An air-valve needle in a prosthetic knee must never be wound right out by a fitter, or blown out by 10 bar behind its 6.5 mm seal. Something has to stop it: the needle's top stands 6.5 mm below the mouth of its M8 x 1 hole when shut and may rise 3 mm, nothing may stand out of the mouth, and a 2.5 mm hex key must still reach the needle while the stop is in place. It has to come out for service, in damp surroundings, and 1,600 are used each year.

The needle already runs in an M8 x 1 thread, so the simplest stop is a threaded ring in the same hole, above it. Its length follows: 6.5 less 3 of travel leaves 3.5 mm, flush with the mouth.

The air's load is small, 1 MPa on a 6.5 mm bore or 33 N. The fitter's key loads the ring far more: a hard 2 N m, with friction of 0.15, jacks the needle up against it with about 1.6 kN. The two full turns of thread between the chamfers offer some 33 mm2 to shear, so they see about 50 MPa, where brass bears about 200, and hold that too. Brass turns quickly and does not rust in the damp.

A 4 mm hexagon goes right through. It is both the socket for fitting the ring and the window through which the 2.5 mm key, 2.9 across its corners, reaches the needle. Both ends have a 0.6 chamfer, so the ring starts easily from either side and cannot be fitted the wrong way round. Threadlocker keeps it from turning along with the needle.

The model, in CadQuery:

```python
"""Needle retainer."""

import math

import cadquery as cq

VALVE_D = 8
NEEDLE_SEAT = 26
NEEDLE_TOP = 19.5
NEEDLE_TRAVEL = 3
RETAINER_KEY = 4
RETAINER_L = NEEDLE_SEAT - NEEDLE_TOP - NEEDLE_TRAVEL

key = (
    cq.Workplane("XY")
    .polygon(6, RETAINER_KEY / math.cos(math.pi / 6))
    .extrude(RETAINER_L)
)

result = (
    cq.Workplane("XY")
    .circle(VALVE_D / 2)
    .extrude(RETAINER_L)
    .edges("%CIRCLE")
    .chamfer(0.6)
    .cut(key)
)
```
